Please design the cross wall that stiffens the right wheel housing of an indoor die cart. Two stand in it, 24 a year in all.

Seen across the cart from its centre line, with heights from the floor: the inner wall's face is at 710 and the outer skirt's at 1,210. The housing top's underside is at 460. A ledge takes away the inner upper corner, inward of 775 and above 385. Below, the housing is open, and nothing may hang lower than 60.

A steered wheel ahead can skid with 17 kN sideways, and the housing must stay square.

These lines run lengthwise through the front one: cables of 20 and 8 mm at 808 and 838, height 430; one of 6 mm at 845, height 400; two 11 mm hoses at 1,000 and 1,036, height 378.

A housing of flat plates leans under a side force unless something holds its corners square. A plate that touches inner wall, ledge, top and skirt does this, so the outline simply follows them, from 60 up to 460 mm. It is laser-cut from 10 mm S355 and welded along those edges.

All five lines lie high up, so one window serves them: 785 to 1,060 across and 360 to 448 high, with 10 mm corners. It leaves 13 mm beside the thick cable and 12 mm below the hoses.

The window is the weak place. Beside it a strip 150 mm wide remains at the skirt. If that strip of one bulkhead took the whole skid, its mean shear would be 17,000 / (150 x 10) = 11 MPa. The 10 mm strip at the ledge isn't counted. Below the window the plate is whole.

CAD program (FreeCAD, mm):

```python
"""Bulkhead."""

import FreeCAD as App
import Part
from FreeCAD import Vector

THICK = 20
PLATE = 10
HALF = 1220
GROUND = 60
TOP = 480
INSIDE = HALF - PLATE
UNDER = TOP - THICK
WELL, LEDGE, RISER = 690, 395, 765
HIGH_RUN = 430


def window(x0, x1, y0, y1, radius):
    block = Part.makeBox(x1 - x0, y1 - y0, PLATE + 2, Vector(x0, y0, -1))
    uprights = [e for e in block.Edges if e.BoundBox.ZLength > PLATE]
    return block.makeFillet(radius, uprights)


def bulkhead_outline():
    corners = [(WELL + THICK, GROUND), (INSIDE, GROUND), (INSIDE, UNDER), (RISER + PLATE, UNDER), (RISER + PLATE, LEDGE - PLATE), (WELL + THICK, LEDGE - PLATE)]
    points = [Vector(x, y, 0) for x, y in corners]
    return Part.Face(Part.makePolygon(points + points[:1]))


part = bulkhead_outline().extrude(Vector(0, 0, PLATE))
part = part.cut(window(RISER + 20, 1060, HIGH_RUN - 70, UNDER - 12, 10))

result = part
Part.show(result)
```
